The moving jaw of a servo spot welding gun has two levers at its tail, one on each side, which an actuator pushes to close the caps. Please design the one on the near side. It should be light, as it moves at every weld, millions of times.

Datum is the axis of the actuator's 16 mm pin, with x toward the fixed electrode and y up. The pin turns in a bronze bush, 20 mm outside and 12 long, pressed into the lever. The lever lies flat on the jaw's block and is held there by two M12 bolts at (15, -225) and (13, -271), with washers 35 mm across. Two 16 mm dowels of unhardened steel stand in the block: one at (14, -248), which may pass right through, and one at (-20, -193), which stands 10 mm out. Bolts and pin are made for a grip of 14 mm. The pin pushes this lever with 4.3 kN, nearly straight toward -x. 400 a year.

4.3 kN at the pin turn the lever about its two dowels with some 0.94 kN m. The dowels are 65 mm apart, so this moment alone puts about 14 kN of shear on each, and the bolts only clamp.

Aluminium has no true fatigue limit, so I keep the stress low. The lever is 19 mm thick and about 73 wide on its hollow side, 151 mm below the pin, where simple bending gives about 40 MPa. Under the bolts and round the pin it is sunk to 14 mm, which suits their grip.

The blank is cut from 6061-T6 plate by laser. A laser leaves a rough, heat-affected edge where cracks could start, so the outline is then milled all round. The edges have 2 mm chamfers, save round the two sunk faces, where the outline's upper edge is only deburred.

The upper dowel's hole is blind, 11 mm deep, and leaves 8 mm of metal. Both dowel holes are 16.02 mm and held to 0.02 in position, so that both dowels go in. The lever is brushed and anodised.

The part in CadQuery (millimetres):

```python
"""Near lever. The axis of the actuator's pin, the brief's datum, is at TAIL, (-248, -225) here; z = 0 is the face that lies on the jaw's block."""

import cadquery as cq

CLEAR = {12: 13.5}

DOWEL_SLIP = 0.02  # a pair of dowels is tight in one piece; the piece that is set on them is reamed or bored so much over
TAIL = (-248, -225)
GUN_PLATE = 14
HOLDER_HALF = 30
EDGE = 2
LEVER_BOLTS = [(-233, -450), (-235, -496)]
LEVER_DOWEL = tuple(sum(pair) / 2 for pair in zip(*LEVER_BOLTS))
BLIND_DOWEL, JAW_DOWEL = (-268, -418), (16, 80)
LEVER = [(-284, -212, 30), (-304, -280, 100), (-315, -345, 200), (-307, -418, 60), (-274, -464, 60), (-254, -518, 20), (-206, -522, 24), (-198, -420, 50), (-241, -376, 90), (-258, -300, 80), (-226, -250, 30), (-222, -198, 24)]
LEVER_THICK, LEVER_PADS = 19, [(-254, -190, -550, -430, 19), (-272, -192, -249, -170, 20)]
ROD_BUSH_D = 20

lever = cq.Workplane("XY").polyline([(x, y) for x, y, r in LEVER]).close().extrude(LEVER_THICK)
for x, y, r in LEVER:
    lever = lever.edges(cq.selectors.NearestToPointSelector((x, y, LEVER_THICK / 2))).fillet(r)
lever = lever.faces("<Z or >Z").edges().chamfer(EDGE)

# the pads are sunk to the usual faces
for x0, x1, y0, y1, r in LEVER_PADS:
    pad = (
        cq.Workplane("XY", origin=(x0, y0, GUN_PLATE))
        .box(x1 - x0, y1 - y0, LEVER_THICK - GUN_PLATE, centered=False)
        .edges("|Z")
        .fillet(r)
    )
    lever = lever.cut(pad)

lever = (
    lever.copyWorkplane(cq.Workplane("XY", origin=(0, 0, GUN_PLATE)))
    .pushPoints(LEVER_BOLTS)
    .hole(CLEAR[12])
    .pushPoints([LEVER_DOWEL])
    .hole(JAW_DOWEL[0] + DOWEL_SLIP)
    .pushPoints([TAIL])
    .hole(ROD_BUSH_D)
)

near_dowel = (
    cq.Workplane("XY")
    .moveTo(*BLIND_DOWEL)
    .circle((JAW_DOWEL[0] + DOWEL_SLIP) / 2)
    .extrude(JAW_DOWEL[1] / 2 - HOLDER_HALF + 1)
)

result = lever.cut(near_dowel)
```
